Between the two drawers of a coffee table stands an upright panel that carries the middle of the shelf and one slide of each drawer. Each loaded drawer weighs 156 N and travels 300.

Heights are from the floor, depths from the centre line, front negative.
- Shelf underside: 188.
- Front rail: rear face at -228, 3 to 59 high.
- Back: inner face at 258, 3 to 187 high.
- Drawer boxes: 41.2 apart. Each slide needs 12.7 to 13.5 of that.
- Slides: 35 high, centred at 124, front ends at -243. Screws are 3.5 x 13; holes lie 37, 69, 197, 229, 325 and 357 from the front end, and three are used.

The table stands on four corner glides 3 high. This panel may touch the floor, but must never make it rock. It is hidden, and joined by screwdriver. 600 a year.

The slides settle the thickness: 15 mm MDF leaves (41.2 - 15) / 2 = 13.1 for each, inside their range.

Their screws need pilots 12.5 deep, and two opposite each other would meet in 15 board. So the left face uses the holes at 69, 229 and 357, and the right face those at 37, 197 and 325, at least 32 apart.

The panel is 486 long and 184.5 high. Its lower edge is 0.5 higher than those of the ends. A hole 32 behind the front edge takes the same 3 mm glide, which therefore bears only when the middle settles under load.

Cams and dowels hold it to shelf, rail and back. All cam bores are in the right face. The upper two are centred 34 below the shelf and clear the slide by 5. It is routed and, being hidden, lacquered without primer.

CAD program (OpenSCAD, mm):

```openscad
/*
Divider, drawn flat: x runs to the back of the table, y runs up, and the right face lies at z = 0.

The origin is the middle of that face, 15 behind the table's centre line and 95.75 above the floor.
*/

$fn = 96;

WIDTH = 600;
MIRROR_BED = 2;
OVERHANG = 25;
BOARD = 15;
SHELF_Z = 203; // top of the shelf, from the floor
SET_IN = 2; // mirrors and back lie behind the edges of the ends
PLINTH_SET_IN = 32;
PLINTH_H = 56;
BACK_PLAY = 1; // between back and shelf
FOOT_LIFT = 0.5; // the middle glide bears only under load, so the table cannot rock on it
GLIDE_H = 3;
STEM_HOLE = 5;
STEM_L = 10;
GAP = 2;
MIRROR_T = 4;
FRONT_T = 22;
BOX_Z = 124;
CHANNEL_HOLES = [[37, 197, 325], [69, 229, 357]]; // staggered, so that screws miss in the divider
PITCH = 32;
CAM_D = 15;
CAM_H = 12;
CAM_BACK = 34;
AXIS = BOARD / 2;
DOWEL_D = 8;
DOWEL_L = 30;
DOWEL_IN = 10;
SHELF_CAM_IN = 45;
PLINTH_CAM = 12;
PILOT_D = 2.5;
SHORT_PILOT = 12.5;
BODY_W = WIDTH - 2 * OVERHANG;
UNDER_SHELF = SHELF_Z - BOARD;
BACK_H = UNDER_SHELF - BACK_PLAY - GLIDE_H;
REAR_Y = BODY_W / 2 - SET_IN;
BOX_Y = -REAR_Y + MIRROR_T + MIRROR_BED + FRONT_T;
SLIDE_Y = BOX_Y + GAP;
PLINTH_Y = -BODY_W / 2 + PLINTH_SET_IN + BOARD;
PLINTH_Z = GLIDE_H + PLINTH_H / 2;
BACK_Y = REAR_Y - BOARD;
BACK_Z = GLIDE_H + BACK_H / 2;
FOOT_Z = GLIDE_H + FOOT_LIFT;
DIVIDER_L = BACK_Y - PLINTH_Y;
DIVIDER_H = UNDER_SHELF - FOOT_Z;
DIVIDER_Y = PLINTH_Y + DIVIDER_L / 2;
DIVIDER_Z = FOOT_Z + DIVIDER_H / 2;
DIVIDER_CAM = DIVIDER_L / 2 - SHELF_CAM_IN;
DOWEL_DEPTH = DOWEL_L - DOWEL_IN + 1;

length = DIVIDER_L;
width = DIVIDER_H;
thickness = BOARD;
eps = 0.01;

// heights of the joints and slides on the panel
plinth_y = PLINTH_Z - DIVIDER_Z;
back_y = BACK_Z - DIVIDER_Z;
slide_y = BOX_Z - DIVIDER_Z;

cams = [
    [-DIVIDER_CAM, width / 2 - CAM_BACK],
    [DIVIDER_CAM, width / 2 - CAM_BACK],
    [-length / 2 + CAM_BACK, plinth_y + PLINTH_CAM],
    [length / 2 - CAM_BACK, back_y - PITCH]
];

// the four edges, each on the middle of the board, with z into the panel
module shelf_edge(x) translate([x, width / 2, -AXIS]) rotate([90, 0, 0]) children();
module foot_edge(x) translate([x, -width / 2, -AXIS]) rotate([-90, 0, 0]) children();
module plinth_edge(y) translate([-length / 2, y, -AXIS]) rotate([0, 90, 0]) children();
module back_edge(y) translate([length / 2, y, -AXIS]) rotate([0, -90, 0]) children();

// blind hole along z, open at z = 0
module bore(d, depth) translate([0, 0, -eps]) cylinder(d = d, h = depth + eps);

difference() {
    translate([-length / 2, -width / 2, -thickness]) cube([length, width, thickness]);

    // shelf joint
    for (x = [-DIVIDER_CAM, DIVIDER_CAM])
        shelf_edge(x) bore(DOWEL_D, CAM_BACK);
    for (x = [PITCH - DIVIDER_CAM, DIVIDER_CAM - PITCH])
        shelf_edge(x) bore(DOWEL_D, DOWEL_DEPTH);

    // plinth joint
    plinth_edge(plinth_y + PLINTH_CAM) bore(DOWEL_D, CAM_BACK);
    plinth_edge(plinth_y - PLINTH_CAM) bore(DOWEL_D, DOWEL_DEPTH);

    // back joint
    back_edge(back_y - PITCH) bore(DOWEL_D, CAM_BACK);
    for (y = [back_y - 2 * PITCH, back_y + 2 * PITCH])
        back_edge(y) bore(DOWEL_D, DOWEL_DEPTH);

    // cams
    for (p = cams)
        translate(p) rotate([180, 0, 0]) bore(CAM_D, CAM_H);

    // glide
    foot_edge(PLINTH_Y + PITCH - DIVIDER_Y) bore(STEM_HOLE, STEM_L + 2);

    // slide screws, from both faces
    for (y = CHANNEL_HOLES[0])
        translate([SLIDE_Y + y - DIVIDER_Y, slide_y, 0]) rotate([180, 0, 0]) bore(PILOT_D, SHORT_PILOT);
    for (y = CHANNEL_HOLES[1])
        translate([SLIDE_Y + y - DIVIDER_Y, slide_y, -thickness]) bore(PILOT_D, SHORT_PILOT);
}
```
